- Holds a motor and a gearbox in line and stands them on a pump's sheet-steel floor.
- Datum: gearbox output axis at x = y = 0; joint face z = 0; the motor is toward −z.
- Gearcase, 86 mm wide, y −36.8 to 68: closes against z = 0, with M4 screws at (±37, −26) and (±37, 62) and 4 mm dowels at (±26, 62). The joint must hold grease.
- Rear bearing 8 × 22 × 7 on the output axis, front face at z = 0, with a 1 mm wave washer behind it.
- Motor, 2 kg and 125 mm long: axis at (0, 35.7), flange 80 mm square and 8 mm thick, 25 mm spigot, M4 holes on a 66 mm square. Its pinion, 12 mm across, reaches into the gearcase. It must come off without opening the gearbox.
- Floor: y = −37, with M4 screws from below at x ±35, z −20 and −100.
- 1.27 N m reaction; 3,600 rpm. Yearly need: 2,000.

The job needs an upright plate and a foot, which is an angle section. So it is extruded in 6063-T6, sawn to 86 mm and machined; bearing seat, motor register and dowel holes are cut from one zero, because they set the gear centres.

The plate is 12 mm thick. The bearing seat goes 8 mm deep, for the 7 mm bearing and its washer, and leaves a 4 mm wall that keeps the grease in. The motor's four holes are blind too: 8.7 mm of thread, with the drill point ending 1.4 mm short of the joint face. The motor therefore screws on from behind, and its pinion passes through the 25 mm register while the gearbox stays shut.

The foot is 7 mm thick and 110 mm long. The motor's middle lies at z = −12 − 62.5 = −74.5, between the two rows of floor screws, so its weight does not tip the bracket. The flange clears the foot by 26 mm.

The part in FreeCAD (millimetres):

```python
"""Motor bracket. An extruded angle that closes the gearcase, carries the motor and stands on the floor."""

from math import radians, tan
import FreeCAD as App
import Part
from FreeCAD import Vector

CHASSIS_T = 1.5
FOOT_H = 8
FLOOR_Z = FOOT_H + CHASSIS_T
M4 = 4
AXIS_Z = 46.5
MODULE = 0.6
PINION_TEETH = 17
WHEEL_TEETH = 102
CENTRES = MODULE * (PINION_TEETH + WHEEL_TEETH) / 2
BOX_SCREWS = [(x, y) for x in (-37, 37) for y in (-26, 62)]
BOX_DOWELS = [(-26, 62), (26, 62)]
DOWEL_D = 4
DOWEL_HOLE = DOWEL_D - 0.02
REAR_BEARING = (8, 22, 7)
SEAT_PLAY = 0.01
SEAT_LEAD = 0.8
WAVE_GAP = 1
REAR_SEAT = REAR_BEARING[2] + WAVE_GAP
BRACKET_W, BRACKET_TOP, BRACKET_T, BRACKET_FOOT, BRACKET_FOOT_T = 86, 76, 12, 110, 7
BRACKET_SCREWS = [(x, y) for x in (-35, 35) for y in (20, 100)]
MOTOR_SPIGOT = 25
MOTOR_THREAD = 8.7
MOTOR_DRILLED = 10
MOTOR_SCREWS = [(x, CENTRES + y) for x in (-33, 33) for y in (-33, 33)]


def drilled(d, depth):
    """The room that a 140 degree drill leaves above z = 0."""
    tip = Part.makeCone(d / 2, 0, d / 2 * tan(radians(20)), Vector(0, 0, depth))
    return Part.makeCylinder(d / 2, depth).fuse(tip)


SOLE = FLOOR_Z - AXIS_Z
BRACKET_SECTION = [(SOLE, 0), (SOLE, -BRACKET_FOOT), (SOLE + BRACKET_FOOT_T, -BRACKET_FOOT), (SOLE + BRACKET_FOOT_T, -BRACKET_T - 1.5),
                   (SOLE + BRACKET_FOOT_T + 1.5, -BRACKET_T), (BRACKET_TOP, -BRACKET_T), (BRACKET_TOP, 0)]

points = [Vector(-BRACKET_W / 2, y, z) for y, z in BRACKET_SECTION]
bracket = Part.Face(Part.makePolygon(points + points[:1])).extrude(Vector(BRACKET_W, 0, 0))

seat = (REAR_BEARING[1] + SEAT_PLAY) / 2
bore = Part.makeCylinder(seat, REAR_SEAT - SEAT_LEAD, Vector(0, 0, -REAR_SEAT))
lead = Part.makeCone(seat, seat + SEAT_LEAD, SEAT_LEAD, Vector(0, 0, -SEAT_LEAD))
bracket = bracket.cut(bore.fuse(lead))

for d, places in ((MOTOR_SPIGOT, [(0, CENTRES)]), (M4, BOX_SCREWS), (DOWEL_HOLE, BOX_DOWELS)):
    for x, y in places:
        bracket = bracket.cut(Part.makeCylinder(d / 2, BRACKET_T, Vector(x, y, -BRACKET_T)))

for x, y in MOTOR_SCREWS:
    place = Vector(x, y, -BRACKET_T)
    bracket = bracket.cut(drilled(3.3, MOTOR_DRILLED).translated(place))
    bracket = bracket.cut(Part.makeCylinder(M4 / 2, MOTOR_THREAD, place))

for x, y in BRACKET_SCREWS:
    bracket = bracket.cut(Part.makeCylinder(M4 / 2, BRACKET_FOOT_T, Vector(x, SOLE, -y), Vector(0, 1, 0)))

result = bracket.removeSplitter()
Part.show(result)
```
